The underside of a quadcopter's motor pad is pocketed and needs a cover that also carries four aluminium sleeves, 5 mm outside and 2.5 mm long, for the motor's M3 screws. From the rotor axis the screws lie on two diagonals at 45 degrees to x, one pair at 19 mm pitch and the other at 16 mm. On the rear motors the two pairs change places, and one part must suit both. The screws must clamp through metal only. The pad is 31 mm across, with a notch at x = -15 that stays clear. The craft lands on damp grass and should be easy to see; glass and carbon fibres are ruled out. Yearly need: 400.

A plain flat disc answers the swapped pairs: turned over about x, its 19 and 16 mm diagonals change places. So it has no top or bottom, and both faces get the same 0.3 mm chamfer.

It is printed flat and solid in orange ABS, 2.4 mm thick. The sleeves are 2.5 mm long, so they stand 0.1 mm proud and take the whole clamping load. Their holes are 4.9 mm, a 0.1 mm press that keeps the sleeves in place when the motor is off.

The 15 mm radius stays just inside the pad's edge. A flat 12.5 mm from the axis keeps the disc behind the notch. There is no centre hole, so the guard covers the pad's pockets from below, but for a 1.5 mm sliver beside the notch.

CAD program (FreeCAD, mm):

```python
"""Pad guard. As it hangs under a front pad. Turned over, it swaps the two pitches, for a motor whose leads leave the other way."""

import math
import FreeCAD as App
import Part
from FreeCAD import Vector

LEAD_IN = 0.3
CRUSH = 0.1
MOTOR_PITCHES, MOTOR_CROSS = (16, 19), 45  # standard 16 x 19 mm M3 motor base
GUARD_R, GUARD_T, GUARD_FLAT = 15, 2.4, 12.5
SLEEVE_D = 5
MOTOR_HOLES = {-1: MOTOR_PITCHES[::-1], 1: MOTOR_PITCHES}  # front (-1) and rear (1): the pitch on the +45 degree diagonal, then on the -45 degree one


def polar(radius, angle):
    return radius * math.cos(math.radians(angle)), radius * math.sin(math.radians(angle))


def motor_holes(pitches):
    """A motor's four screws, pair by pair."""
    return [polar(side * pitch / 2, angle) for pitch, angle in zip(pitches, (MOTOR_CROSS, -MOTOR_CROSS)) for side in (1, -1)]


half_flat = math.sqrt(GUARD_R**2 - GUARD_FLAT**2)
start, end = Vector(-GUARD_FLAT, -half_flat, 0), Vector(-GUARD_FLAT, half_flat, 0)
outline = Part.Wire([
    Part.Arc(start, Vector(GUARD_R, 0, 0), end).toShape(),
    Part.LineSegment(end, start).toShape(),  # the flat stays behind the pad's notch
])
guard = Part.Face(outline).extrude(Vector(0, 0, -GUARD_T))
for x, y in motor_holes(MOTOR_HOLES[-1]):  # for the sleeves
    guard = guard.cut(Part.makeCylinder((SLEEVE_D - CRUSH) / 2, GUARD_T + 2, Vector(x, y, -GUARD_T - 1)))
guard = guard.removeSplitter()
guard = guard.makeChamfer(LEAD_IN, [e for e in guard.Edges if e.BoundBox.ZLength < 0.01])

result = guard
Part.show(result)
```
